A hand-turned lead screw raises the arms of a rehabilitation robot, and this part is the foot bearing in which it stands. The screw is upright, 18 mm from the side face of a slotted column; its 8 mm journal runs in a flanged bush of 10 mm outside diameter that takes the thrust on top, and a set collar sits below. The column's side has two upright M8 slots, 20 mm either side of the screw's axis. Weight and leaning patients press down with about 700 N. Ten are made a year.

The load hangs 18 mm out from the column, so the block has to hold by friction and resist tilting. I mill it from 6061 as a plain block: 34 mm out from the column, 56 mm wide and 18 mm high.

Two 9 mm holes run through the 34 mm depth, 40 mm apart, for M8 screws into the column's slots. At a friction of 0.15 the screws must clamp with 700 / 0.15 = 4.7 kN together, which is easy for two M8. The tilting moment of 700 × 0.018 = 12.6 N m, over half the block's height, adds 0.7 kN to each.

The 10 mm bore for the bush goes straight through. Between it and each screw hole 10.5 mm of metal remains. The top is flat, so the bush's flange sits square and carries the thrust.

CAD program (OpenSCAD, mm):

```openscad
// Journal block.
// On the column's side; the lead screw stands in it.

$fn = 96;

clear_8 = 9;  // ISO 273 medium
cell = 40;
lift_x = 58;
journal_block = [34, 56, 18];
journal = 8;
eps = 0.01;

journal_foot = journal_block[2];

// A cylinder from z0 to z1.
module rod(d, z0, z1) {
    translate([0, 0, min(z0, z1)])
        cylinder(d = d, h = abs(z1 - z0));
}

module journal_block() {
    reach = journal_block[0];
    length = journal_block[1];

    difference() {
        translate([cell - lift_x, -length / 2, -journal_foot])
            cube(journal_block);

        rod(journal + 2, -journal_foot - eps, eps);

        for (way = [1, -1])
            translate([0, way * cell / 2, -journal_foot / 2])
                rotate([0, 90, 0])
                    rod(clear_8, -reach, reach);
    }
}

journal_block();
```
